- A lantern hangs by this part from hooks of 3 to 6 mm wire.
- It pivots in two opposite 2.8 mm holes in a thin steel cap, 20 mm outside and 18.8 mm inside. The holes' common line is the datum; the cap's top is 7 mm above it.
- It must fold at least 90 degrees to either side of upright.
- At least 20 mm of clear height is wanted between the cap and the hook's seat.
- Worst pull: 28 N, with no lasting set.
- It goes on after the cap is fixed and painted, and must not come out in use.
- Yearly need: 20,000. Indoor use, painted.

A bow of 40 mm on the wire's centre line leaves 27.5 mm between the cap and the inside of the crown, enough for the hook and some slack.

The ends turn inward and run straight along the pivot line, reaching 6.5 mm in from the cap's outer face. On a straight, level end the pull has no outward part, so it doesn't draw the ends out of their holes. Knees of 4 mm radius join them to the bow.

Wire of 2.2 mm is enough. Half the pull, 14 N, acts 10 mm from the widest point: 140 Nmm / 1.05 mm³ = 133 MPa, well under the 235 MPa yield of S235. Mild steel also takes the last step, in which the ring comes from the wire former with its ends open wider than the cap and is squeezed shut in the holes. The ends then stand 7 mm apart.

CAD program (CadQuery, mm):

```python
"""Ring."""

from math import asin, cos, sin, sqrt
import cadquery as cq

RING_D = 40
RING_WIRE = 2.2
RING_STUB, RING_KNEE, RING_GAP = 11, 4, 7  # its ends stand straight in the cap's holes, so that the load doesn't spread it
RING_OFFSET = RING_KNEE + sqrt((RING_D / 2 - RING_KNEE) ** 2 - RING_STUB**2)
KNEE_ANGLE = asin(RING_STUB / (RING_D / 2 - RING_KNEE))  # radians


def ring_line():
    """The ring's wire, from end to end; it swings about X."""
    (mx, my), (ex, ey) = [
        (RING_STUB + RING_KNEE * sin(a), RING_KNEE * (1 - cos(a)))
        for a in (KNEE_ANGLE / 2, KNEE_ANGLE)
    ]
    return (
        cq.Workplane("XY")
        .moveTo(RING_GAP / 2, 0)
        .lineTo(RING_STUB, 0)
        .threePointArc((mx, my), (ex, ey))
        .threePointArc((0, RING_OFFSET + RING_D / 2), (-ex, ey))
        .threePointArc((-mx, my), (-RING_STUB, 0))
        .lineTo(-RING_GAP / 2, 0)
    )


path = ring_line()
d = RING_WIRE

result = cq.Workplane("YZ", origin=(RING_GAP / 2, 0, 0)).circle(d / 2).sweep(path)
```
